A wafer washer spins a film frame at 3000 rpm under a water jet. We need the round wall that catches the spray.

Heights count from the top of the bowl's floor, a stainless disc 334 mm across and 1.5 mm thick. The wall stands on it and must be watertight there. A stainless ring of 334 mm bore surrounds most of the wall from 105.5 to 107.5 mm and rests on the machine's deck, whose opening is 336 mm. The floor, a small motor and the drain hoses hang from the wall below that ring, about 2 kg.

A lid comes down until its underside is at 176.8 mm. Under it is a foam ring 6 mm thick, from 322 to 342 mm across, which the wall's edge should squeeze by 1.5 to 2 mm. Inside, a parked jet arm reaches a radius of 163 mm.

Deionised water and silicon dust. 150 a year, with no forming tool of its own.

The wall has to join floor and ring, seal against the lid and clear the jet arm. A plain cylinder does all of this.

It is a strip of stainless 304, laser-cut, rolled round and seam welded, then passivated with the bowl. That needs no tool of its own, and deionised water doesn't rust it.

The outside is 334 mm, flush with the floor's edge and fitting the ring's bore. The inside is 331 mm, which leaves 165.5 - 163 = 2.5 mm to the jet arm.

The height is 172.5 mm. The foam's free face comes down to 170.8 mm, so the edge squeezes it by 1.7 mm, or 28%. The edge meets the foam at least 4 mm from either side.

Strength doesn't set the thickness: 20 N / (π x 332.5 x 1.5 mm²) = 0.013 MPa. I take 1.5 mm, like the floor, so that both edges melt evenly in the weld.

The model, in FreeCAD:

```python
"""Bowl wall."""

import FreeCAD as App
import Part
from FreeCAD import Vector

SHEET = 1.5

BOWL_D = 334
BOWL_Z = (728, 902)

height = BOWL_Z[1] - BOWL_Z[0] - SHEET
outer = Part.makeCylinder(BOWL_D / 2, height)
inner = Part.makeCylinder(BOWL_D / 2 - SHEET, height)
wall = outer.cut(inner)

result = wall
Part.show(result)
```
